- Holds 10 litres of crop spray under a drone, slides out aft by hand, and drains almost fully. 500 a year.
- Datum: ground under the aircraft's centre; y aft.
- Full, its centre should lie near y −36, to balance the battery.
- Rails: ledges at z 330 from x ±168 outward, lips at z 411, side guides at x ±190, walls at ±202.
- Front stops: soft 16 mm buffers at x ±101, z 300, ending at y −117. A cross rail over them reaches aft to y −124 and tops out at z 312.
- Latches: sprung 5 mm pins from both sides at y 86.6, z 377, reaching in to x ±185.5.
- Below: a rail with its top at z 230 and screw heads up to z 232. Above: the belly at z 448.
- Weld-on fittings: filler for an 84 mm hole, outlet for 24 mm, two vents for 8 mm.
- The operator must see 5, 7 and 10 litres.
- Farm chemicals, sun.

Chemicals point to HDPE, sun to a UV-stabilised natural grade, and a closed vessel at 500 a year to rotational moulding, whose tool is cheap. I aim for a 2 mm wall, thin enough to read the level through.

The upper body is 376 mm wide, and its shoulders ride on the ledges. It reaches forward over the cross rail, while a narrower sump hangs behind the buffers. Nose and tail mirror each other about y −36. Brim-full it takes 10.3 litres.

The sump's floor falls at least 15° to the middle, where a pick-up can reach the last of the spray. Two crossed keels at z 244 let the tank stand on the ground. They are hollow with level floors, where each millimetre of spray left is some 9 ml.

Ramped lugs on the sides push the latch pins back as the tank slides in, and square shoulders then hold it. A hollow 26 mm bar at the tail and a finger pocket under each side are the grips. Three small steps on the tail mark the levels. Filler and vents go on top, the outlet low at the rear. Their holes are cut in a jig.

CAD program (build123d, mm):

```python
"""Tank. In the coordinates of the aircraft. It takes 10 litres and hardly more; the sump's floor falls from all sides toward its middle, and the floors of the hollow keels are level."""

import functools
import math
from build123d import *

SIDES = (1, -1)


def at_level(points, z):
    return [(x, y, z) for x, y in points]


def faceted(corners):
    with BuildPart() as body:
        ConvexPolyhedron(sorted(set(corners)))
    return body.part


def facets(corners):
    """The faceted body that spans the corners and their mirror images in x."""
    return faceted([(s * x, y, z) for x, y, z in corners for s in SIDES])


def eased(body, radius, wall, open_way):
    """A faceted body with its edges rounded; with a wall, the room inside. It runs on past the face that looks along open_way."""
    with BuildPart() as form:
        add(body)
        for face in body.faces():
            if face.normal_at().dot(Vector(open_way)) < 0.9999:
                split(bisect_by=Plane(face.center(), z_dir=face.normal_at()).offset(-radius), keep=Keep.BOTTOM)
        offset(amount=radius - wall)
    return form.part


def rod(start, way, diameter, length):
    """A round bar from start along way, to cut or add a hole or boss that runs in any direction."""
    return Solid.make_cylinder(diameter / 2, length, Plane(start, z_dir=way))


def outline(corners, plane=Plane.XY):
    """A sketch from corners (x, y), or (x, y, radius) where one is rounded."""
    points = [c[:2] for c in corners]
    clockwise = sum(x0 * y1 - x1 * y0 for (x0, y0), (x1, y1) in zip(points, points[1:] + points[:1])) < 0
    with BuildSketch(plane) as sketch:
        Polygon(*(points[::-1] if clockwise else points), align=None)
        for x, y, radius in [c for c in corners if len(c) == 3]:
            fillet(sketch.vertices().sort_by_distance((x, y, 0))[0], radius)
    return sketch.sketch


def rounded(corners, radius):
    return [(x, y, radius) for x, y in corners]


def oblong(x0, x1, y0, y1, radius):
    return rounded([(x0, y0), (x1, y0), (x1, y1), (x0, y1)], radius)


def prism(corners, z0, z1, draft=0.0, plane=Plane.XY):
    """An outline drawn at z0 and extruded to z1, narrowing by the draft angle."""
    face = outline(corners, plane.offset(z0)).face()
    with BuildPart() as body:
        extrude(face if face.normal_at().dot(plane.z_dir) * (z1 - z0) > 0 else -face, amount=abs(z1 - z0), taper=draft)
    return body.part


BUFFER_L = 26
FRONT_RAIL_Y = -143  # inside of its lip
TANK_WALL, TANK_R, TANK_BLEND = 2, 6, 2
TANK_HALF, TANK_SHOULDER, TANK_SEAM, TANK_TOP = 188, 330, 377, 408
TANK_MID = -36  # the tail mirrors the nose, and lies where the tank is brim-full with 10.3 litres
TANK_NOSE = [(TANK_HALF, -128, TANK_SEAM), (TANK_HALF - 1, -127, TANK_TOP), (TANK_HALF - 1, -127, TANK_SHOULDER),  # the side draws in to the nose, and so pushes the latches aside
             (TANK_HALF - 6, -150, TANK_SEAM), (TANK_HALF - 7, -148, TANK_TOP), (TANK_HALF - 7, -149, TANK_SHOULDER), (150, -152, TANK_TOP), (89, -186, TANK_SEAM), (123, -172, TANK_SHOULDER)]


def fore_and_aft(points):
    return [(x, end, z) for x, y, z in points for end in (y, 2 * TANK_MID - y)]


TANK_BODY = fore_and_aft(TANK_NOSE)
SUMP_FRONT = FRONT_RAIL_Y + BUFFER_L
SUMP_REAR = 2 * TANK_MID - SUMP_FRONT
SOLE_Z, KEEL_TOP, OUTLET_Y = 244, 300, SUMP_REAR + 4  # the floor falls 15 degrees and more to its middle, and the tank stands on two crossed keels
TANK_SUMP = [(165, SUMP_FRONT, 350), (126, SUMP_REAR, 350), (162, SUMP_FRONT, 282), (123, SUMP_REAR, 282), *fore_and_aft([(40, SUMP_FRONT, 272), (28, TANK_MID - 24, SOLE_Z + 2)])]
TANK_KEELS = [[(24, -82, KEEL_TOP), (24, OUTLET_Y, KEEL_TOP), (22.5, -78, SOLE_Z), (22.5, OUTLET_Y, SOLE_Z)], fore_and_aft([(130, TANK_MID - 13, KEEL_TOP), (126, TANK_MID - 11, SOLE_Z)])]
CATCH_X, CATCH_Y, CATCH_R = 193.5, 84, 3  # lugs with a ramp and a square shoulder for the latches
TANK_CATCH = [(x - ease, y - ease, z) for z, ease in ((360, 0.5), (TANK_SEAM, 0), (392, 0.5)) for x, y in ((TANK_HALF - 4, CATCH_Y - 48), (CATCH_X, CATCH_Y - 16), (CATCH_X, CATCH_Y))]
TICK_LEVELS, TICK_W, TICK_PROUD = (352.5, 372, 402.5), 50, 0.6  # marks on the tail at 5, 7 and 10 litres, read through the wall
BAR_D, BAR_HALF, BAR_FROM, BAR_Y, BAR_BEND = 26, 65, 88, 160, 22  # a hollow handle at the tail
GRIP_X, GRIP_Y, GRIP_TOP, GRIP_R = (155, 176), (-40, 50), 348, 4  # a finger pocket under each side
VENTS = [(s * 165, -86) for s in SIDES]
VENT_HOLE = 8
FILLER_Y = -70
FILLER_HOLE = 84
OUTLET_Z, OUTLET_HOLE = 266, 24  # the outlet comes out by hand with its strainer and pick-up, to be rinsed


def tank_tick(level):
    """A level mark: a step on the tail's slope, square to the mould's pull, with its edge at that level."""
    _, peak, _ = TANK_NOSE[7]
    _, end, z = TANK_NOSE[6] if level > TANK_SEAM else TANK_NOSE[8]
    y = 2 * TANK_MID - peak - (end - peak) * (level - TANK_SEAM) / (z - TANK_SEAM)
    return prism([(-TICK_W / 2, y - 3), (TICK_W / 2, y - 3), (TICK_W / 2, y + TICK_PROUD), (-TICK_W / 2, y + TICK_PROUD)], level, level + math.copysign(2.5, TANK_SEAM - level))


@functools.cache
def tank_form(wall=0.0):
    """The tank as one solid; with a wall, the room inside."""
    upper, sump, keel, cross_keel, *bodies = [eased(facets(corners), radius, wall, (0, 0, 0)) for corners, radius in ((TANK_BODY, TANK_R), (TANK_SUMP, TANK_R), *zip(TANK_KEELS, (TANK_R - 1, TANK_R - 2)), (TANK_CATCH, CATCH_R))]
    dent = prism(oblong(GRIP_X[0] - wall, GRIP_X[1] + wall, GRIP_Y[0] - wall, GRIP_Y[1] + wall, 8 + wall), TANK_SHOULDER - 1, GRIP_TOP + wall, 3)
    with BuildPart() as pockets:
        add(dent)
        fillet(pockets.edges().group_by(Axis.Z)[-1], GRIP_R + wall)
        mirror(about=Plane.YZ)
    bodies += [] if wall else [tank_tick(level) for level in TICK_LEVELS]
    with BuildPart() as form:
        add(upper)
        for body in (sump, keel + cross_keel):
            add(body)
            fillet(form.edges(Select.NEW), TANK_BLEND + wall)
        with BuildLine():
            FilletPolyline(*at_level([(BAR_HALF, BAR_FROM), (BAR_HALF, BAR_Y), (-BAR_HALF, BAR_Y), (-BAR_HALF, BAR_FROM)], TANK_SEAM), radius=BAR_BEND)
        with BuildSketch(Plane((BAR_HALF, BAR_FROM, TANK_SEAM), (1, 0, 0), (0, 1, 0))):
            Circle(BAR_D / 2 - wall)
        sweep()
        for body in bodies:
            add(body)
        add(pockets.part, mode=Mode.SUBTRACT)
        fillet(form.edges(Select.NEW).group_by(Axis.Z)[0], GRIP_R - wall)
    return form.part


outer, room = tank_form(), tank_form(TANK_WALL)
with BuildPart() as tank:
    add(outer)
    add(room, mode=Mode.SUBTRACT)
    add([rod((0, FILLER_Y, TANK_TOP), (0, 0, -1), FILLER_HOLE, 5), rod((0, OUTLET_Y, OUTLET_Z), (0, -1, 0), OUTLET_HOLE, 5)], mode=Mode.SUBTRACT)
    with Locations(*at_level(VENTS, TANK_TOP)):
        Hole(VENT_HOLE / 2, 5)

result = tank.part
```
